- A hand-pushed part that draws a plug onto its header: 120 N over the last 3 mm, at least 5 mm in all, at most 75 N at the hand.
- Datum: plug centre x = z = 0, y rearwards from its front, in mm. Push towards -x.
- Pegs: 4 diameter, x -8 and 18, tips z ±16, entering to y 10.5.
- Channels in the PBT housing: |z| 14.5 to 17.5, y 1.75 to 20.3, x -35.5 to 34.5; front ledge at y 2.8, up to |z| 15.7. End stop at x 32.9.
- Rear-wall windows, x -9.9 to -7.2 (open) and -34.7 to -32.9 (shut).
- Corner blocks, x 24.2 to 25.5, up to |z| 14.5, with a window behind each.
- The header's collar arrives at |z| 14.35. Until then the part must stay open under 75 N, and never fall out.
- It carries a locking bolt, 2 thick and 17.2 wide, which moves 3.5 along y and must be blocked while open. Its two side arms have barbs 0.75 high. A springy beam in its middle has two wings, which the housing lifts by 0.8 once the part is shut.
- The bolt then enters a loop on the housing, which the pad must clear: x up to 40.2, |z| up to 6.7, y 0 to 3.5.
- 500,000 a year.

Two plates run in the channels, joined by a ribbed pad that also houses the bolt. The cam slots are 4.2 mm wide. They draw the pegs 3 mm in the first 4.5 mm of stroke and 3 mm in the next 19 mm, at 9 degrees. At friction 0.15 that takes 120 x (tan 17.5° + 0.15) = 56 N plus the arms' drag. A flat run ends the 25 mm stroke, so the pegs can't push the slider back.

Each plate has a stop arm, 1.3 mm thick. Its barb catches the corner block, and a square tooth behind the block holds 75 N at 75 / (2 x 0.45 x 2) = 42 MPa. The collar lifts the barb by 0.9 mm, and the tooth comes free. A latch arm at each tip clicks into the rear-wall windows.

PA6-GF30 slides well on PBT and is tough enough for the arms. It swells, so I leave 0.15 mm a side. Upper and lower slides in the mould form cams, arms and pockets; an end slide forms the grip. A T-slot with two raked teeth takes the bolt.

CAD program (CadQuery, mm):

```python
"""Slider.

x is measured from the inner face of the pad, which lies at the plug's x 60 when open and 35 when shut; y and z are the plug's.
The counterpart is the header, and the position lock is the bolt.
"""

from math import radians, tan
import cadquery as cq

LEAN = tan(radians(0.5))  # draft of all deep walls
EDGE, BEVEL, SMALL_EDGE = 0.5, 0.4, 0.3
RUN, PLAY, SNAP_PLAY = 0.15, 0.1, 0.2  # clearance a side of the slider and of the small pieces, and behind a snap
DEPTH = 22
HALF = 19
MOUTH_X = (-27.5, 24.2)
MOUTH_Z = 14.5
FLOOR = 20.3
LEDGE, RAIL_Y, RAIL_Z, CEILING = 2.8, 1.75, 15.7, 17.5
NOTCH_X = (-8, 18)
END_X = 32.9
WINDOWS_X = [(-31, -28.7), (25.5, 31.1)]
SLIDER_AT, STROKE, TIP = 60, 25, -71.1
PLATE_Y, PLATE_Z, RAIL_END = (RAIL_Y + RUN, FLOOR - RUN), (MOUTH_Z + RUN, CEILING - RUN), (0.2, 1.2)
PAD_T, PAD_Y, PAD_Z, PAD_R, PAD_BEVEL, RIM_X = 6.8, 4.05, 18.3, 2.3, 2.25, 3.4
GRIP_Y, GRIP_PITCH, GRIP_W, GRIP_DEPTH, GRIP_Z, BAND_Y, BAND_W = 7.1, 2.9, 1.6, 1.4, 2.5, 6.3, 3.2
CAM_W, CAM_BLEND, SKIN_Y, SKIN_Z = 4.2, 6, 8.9, 16.25  # for the counterpart's 4 mm pegs
CAM_PATH = [(0, 10.5), (4.5, 13.5), (23.5, 16.5), (STROKE, 16.5)]  # 9 degrees for the last 3 mm, where the blades enter
CAM_LEAD = (CAM_W / 2, 8.2), (5.1, 11.8)  # picks up a peg that is 1 mm short of home
POCKETS, POCKET_R, POCKET_DEPTH = [((-20.7, -3.1), (4, 10.3)), ((-13.1, -3.1), (12.3, 18.5))], 1.2, 1.7
DOG_X, DOG_L, DOG_H, DOG_CREST = MOUTH_X[1] - SLIDER_AT - PLAY, 1.8, 1.2, 7.4  # barb that keeps the slider captive, and that the counterpart's collar lifts
CATCH_X, CATCH_L, CATCH_H = WINDOWS_X[1][0] - SLIDER_AT + SNAP_PLAY, 1.8, 0.6  # square tooth that holds the slider open until then
ARM_X, ARM_Y, ARM_T, SLIT = (DOG_X - DOG_L, -23.9), (5.9, 7.9), 1.3, 0.8  # stop arm
LATCH_X, LATCH_ROOT, LATCH_T, LATCH_TAPER, LATCH_SLIT = -68.6, -58, 1.25, 0.4, 1.7  # the slit ends where it leaves a strong web behind the cam slot
LATCH_W, LATCH_H, LATCH_BACK = 2.4, 1.3, 0.75  # its bump is steeper on the side that holds the slider shut
STOP_Y, STOP_Z = (4.8, 9.4), 11.5
BRACE_T = 0.8  # rib behind the wall that the bolted position lock bears on
SLOT_X, SLOT_Z, GAP_Z, TRACK_X, TRACKS_Z = (1.4, 3.6), 8.7, 3.3, 4.3, [(3.2, 4.7), (5.7, 7.2)]
SHAFT_X, SHAFTS_Y, RELIEF_Y, RELIEF_Z = (1.6, 3.1), [(6, 9.7), (10.9, 17.7)], 17.5, 4.6
GATE_X, GATE_Y, GATE_Z, SEAT_Y = 1.3, (16, 17.8), 1.5, 18.5  # teeth that block the position lock, and the seat of its head
BRIDGE_Y, BRIDGE_Z, GROOVE_Z = (14, 14.6, 16.6), (8.9, 10.4), 9.5  # detent that the position lock's barbs click over both ways, shallower than their stop
BOLT_Z = SLOT_Z - PLAY
WING_X = 0.8
RAKE = tan(radians(10))  # wings and teeth hook into each other, so that a push on the blocked lock can't lift its beam


def both(half):
    return -half, half


def about(middle, width):
    return middle - width / 2, middle + width / 2


def mid(limits):
    return sum(limits) / 2


def box(x, y, z):
    size = [abs(b - a) for a, b in (x, y, z)]
    return cq.Workplane("XY").box(*size).translate((mid(x), mid(y), mid(z)))


def prism(plane, points, span):
    """An outline extruded between two offsets of its plane."""
    return cq.Workplane(plane).workplane(offset=min(span)).polyline(points).close().extrude(abs(span[1] - span[0]))


def drafted(x, y, z):
    """A rectangle at y[0] that widens by the draft on its way to y[1]."""
    width, height, grow = x[1] - x[0], z[1] - z[0], LEAN * abs(y[1] - y[0])
    return (
        cq.Workplane("XZ", origin=(mid(x), y[0], mid(z)))
        .rect(width, height)
        .workplane(offset=y[0] - y[1])
        .rect(width + 2 * grow, height + 2 * grow)
        .loft(ruled=True)
    )


def slider_inside():
    """The room between the plates; its draft leaves it narrowest at the stop arms."""
    x, z = (TIP - PAD_T, 0), both(PLATE_Z[0])
    return drafted(x, (DOG_CREST, 0), z).union(drafted(x, (DOG_CREST, DEPTH), z))


def plate_openings():
    """What passes through the upper plate: both cam slots, the slits that free its two arms, and two shafts, one with a window to the T-slot."""
    through = (PLATE_Z[0], PAD_Z)
    path = cq.Wire.makePolygon([(x, y, PLATE_Z[0]) for x, y in CAM_PATH]).fillet(CAM_BLEND)
    cam = (
        cq.Workplane(obj=path.offset2D(CAM_W / 2)[0])
        .toPending()
        .extrude(PAD_Z - PLATE_Z[0])
        .union(box(about(STROKE, CAM_W), about(CAM_PATH[-1][1], CAM_W), through).edges("|Z").fillet(POCKET_R))
        .union(box(about(0, CAM_W), (SKIN_Y, CAM_PATH[0][1]), through))
        .cut(box(both(CAM_W), (0, SKIN_Y), through))
        .union(prism("XY", [*CAM_LEAD, (CAM_W / 2, CAM_LEAD[1][1])], through))
    )

    latch = PLATE_Y[1] - LATCH_T
    latch_slit = [(TIP, latch - LATCH_SLIT), (LATCH_ROOT, latch - SLIT), (LATCH_ROOT, latch), (TIP, latch)]
    openings = (
        box((ARM_X[0] - SLIT, ARM_X[1]), (ARM_Y[0] - SLIT, ARM_Y[1] + SLIT), through)
        .cut(box(ARM_X, ARM_Y, (PLATE_Z[0], PLATE_Z[0] + ARM_T)))
        .union(prism("XY", latch_slit, through).edges("|Z and >X").fillet(SMALL_EDGE))
        .union(box(SHAFT_X, (BRIDGE_Y[2], SHAFTS_Y[1][1]), (SLOT_Z, BRIDGE_Z[1])))
    )
    for x in NOTCH_X:
        openings = openings.union(cam.translate((x - SLIDER_AT, 0, 0)))

    height = PAD_Z - BRIDGE_Z[1]
    for y in SHAFTS_Y:
        width, length = SHAFT_X[1] - SHAFT_X[0], y[1] - y[0]
        shaft = (
            cq.Workplane("XY", origin=(mid(SHAFT_X), mid(y), BRIDGE_Z[1]))
            .rect(width, length)
            .workplane(offset=height)
            .rect(width + 2 * height * LEAN, length + 2 * height * LEAN)
            .loft(ruled=True)
        )
        openings = openings.union(shaft)
    return openings


def bolt_slot(y):
    """The T-slot of the position lock, from its teeth to y. In front, a groove that ends in a ramp takes each barb."""
    span = (mid(GATE_Y), y)
    room = drafted(SLOT_X, span, both(SLOT_Z)).union(drafted((0, SLOT_X[1]), span, both(GAP_Z)))
    for z in TRACKS_Z:
        room = room.union(drafted((SLOT_X[0], TRACK_X), span, z))
    if y < BRIDGE_Y[0]:
        roof = [(mid(GATE_Y), BRIDGE_Z[0]), (BRIDGE_Y[1], BRIDGE_Z[0]), (BRIDGE_Y[0], GROOVE_Z), (y, GROOVE_Z + (BRIDGE_Y[0] - y) * LEAN)]
        room = room.union(prism("YZ", [(y, BOLT_Z), (mid(GATE_Y), BOLT_Z), *roof], SHAFT_X))
    return room


front, back = PLATE_Y
inner, outer = PLATE_Z

# Two plates with guide rails, the pad, and the stop against the housing
plan = [(TIP, front), (PAD_T - PAD_BEVEL, front), (PAD_T, front + PAD_BEVEL), (PAD_T, back - PAD_BEVEL), (PAD_T - PAD_BEVEL, back), (TIP, back)]
pad = (
    box((RIM_X, PAD_T), PLATE_Y, both(PAD_Z))
    .edges("|Y and >X")
    .fillet(PAD_R)
    .intersect(prism("XY", plan, both(PAD_Z)))
)
rail = [(TIP, 0), (RAIL_END[1], 0), (RAIL_END[1], inner), (RAIL_END[0], RAIL_Z + RUN), (TIP, RAIL_Z + RUN)]
slider = (
    box((TIP, RIM_X), PLATE_Y, both(outer))
    .edges("|X")
    .chamfer(SMALL_EDGE)
    .union(pad)
    .cut(slider_inside())
    .cut(drafted((TIP, PAD_T), (PAD_Y, front), both(inner + (DOG_CREST - PAD_Y) * LEAN)))
    .cut(prism("XZ", rail, (-front, -LEDGE - RUN)))
    .union(box((END_X + STROKE - SLIDER_AT, PLAY), STOP_Y, (STOP_Z, inner + PLAY)))
    .union(box((-BRACE_T, PLAY), STOP_Y, (GAP_Z + PLAY, STOP_Z)))
)

# Pockets
for x, y in POCKETS:
    floor = outer - POCKET_DEPTH
    around = cq.selectors.BoxSelector(
        (x[0] - PLAY, y[0] - PLAY, floor - PLAY), (x[1] + PLAY, y[1] + PLAY, outer + PLAY)
    )
    slider = (
        slider.cut(box(x, y, (floor, outer)).edges("|Z").fillet(POCKET_R))
        .edges("not |Z")
        .edges(around)
        .fillet(BEVEL)
    )

# Cam slots, each with a flared mouth
slider = slider.cut(plate_openings())
stations = (front, BEVEL), (LEDGE + RUN, BEVEL), (LEDGE + RUN + BEVEL, (SKIN_Y - LEDGE) * LEAN), (SKIN_Y, 0)
for x in NOTCH_X:
    sections = [
        cq.Workplane("XZ", origin=(x - SLIDER_AT, y, 0)).rect(CAM_W + 2 * grow, 2 * (SKIN_Z + grow)).val()
        for y, grow in stations
    ]
    slider = slider.cut(cq.Workplane(obj=cq.Solid.makeLoft(sections, True)))

# Stop arm: the counterpart's collar runs up the barb's front ramp and lifts the square tooth out of its window
root, low = inner + PLAY, inner - DOG_H
arm_span = (-ARM_Y[0], -ARM_Y[1])
barb = prism("XZ", [(ARM_X[0], root), (DOG_X - SLIT, low), (DOG_X, low), (DOG_X, root)], arm_span).intersect(
    prism("YZ", [(ARM_Y[0], root), (DOG_CREST, low), (ARM_Y[1], low), (ARM_Y[1], root)], ARM_X)
)
tooth = [(CATCH_X, root), (CATCH_X, inner - CATCH_H), (CATCH_X + CATCH_H, inner - CATCH_H), (CATCH_X + CATCH_L, root)]
slider = slider.union(barb).union(prism("XZ", tooth, arm_span))

# Taper and bump of the latch arm
taper = [(TIP, back), (TIP, back - LATCH_TAPER), (LATCH_X, back - LATCH_TAPER), (LATCH_ROOT, back)]
left, right = about(LATCH_X, LATCH_W)
bump = [(left, back - EDGE), (left, back), (left + LATCH_H, back + LATCH_H), (right - LATCH_BACK, back + LATCH_H), (right, back), (right, back - EDGE)]
slider = slider.cut(prism("XY", taper, (0, PAD_Z))).union(prism("XY", bump, (inner + RUN, outer - SMALL_EDGE)))

# T-slot of the position lock, with the tooth that blocks it, room for its lifted beam, and the seat of its head
tooth = [(0, GATE_Y[0]), (WING_X, GATE_Y[0]), (GATE_X, mid(GATE_Y)), (GATE_X, GATE_Y[1]), (0, GATE_Y[1] - GATE_X * RAKE)]
slider = (
    slider.cut(bolt_slot(front))
    .cut(bolt_slot(back))
    .union(prism("XY", tooth, (GATE_Z, GAP_Z + PLAY)))
    .cut(box((SLOT_X[0], TRACK_X), (mid(GATE_Y), back), both(RELIEF_Z)))
    .cut(box((SLOT_X[0], PAD_T), (SEAT_Y, back), both(SLOT_Z)))
    .cut(box((SLOT_X[0], PAD_T), (RELIEF_Y, back), both(RELIEF_Z)))
)

# Grip: three short grooves each side of the cross band, and a long one
*short, long = (GRIP_Y + GRIP_PITCH * i for i in range(4))
grip_x = (PAD_T - GRIP_DEPTH, PAD_T)
grooves = (
    cq.Workplane("YZ", origin=(PAD_T, 0, 0))
    .pushPoints([(y, GRIP_Z + HALF / 2) for y in short])
    .slot2D(HALF, GRIP_W, 90)
    .extrude(-GRIP_DEPTH)
)
band = (
    cq.Workplane("YZ", origin=(PAD_T, mid((BAND_Y, long)), 0))
    .slot2D(long - BAND_Y + BAND_W, BAND_W)
    .extrude(-GRIP_DEPTH)
)
cross = box(grip_x, about(long, GRIP_W), both(HALF)).union(box(grip_x, (long, back), both(RELIEF_Z))).union(band)
rims = cq.selectors.BoxSelector(
    (PAD_T - PLAY / 2, GRIP_Y - GRIP_W, RELIEF_Z), (PAD_T + PLAY / 2, RELIEF_Y, HALF)
)
slider = slider.cut(cross).cut(grooves).edges("|Z").edges(rims).fillet(SMALL_EDGE)

# The upper half, mirrored
slider = slider.cut(box((TIP - PAD_T, HALF), (0, DEPTH), (-HALF, 0))).mirror("XY", union=True)

result = slider
```
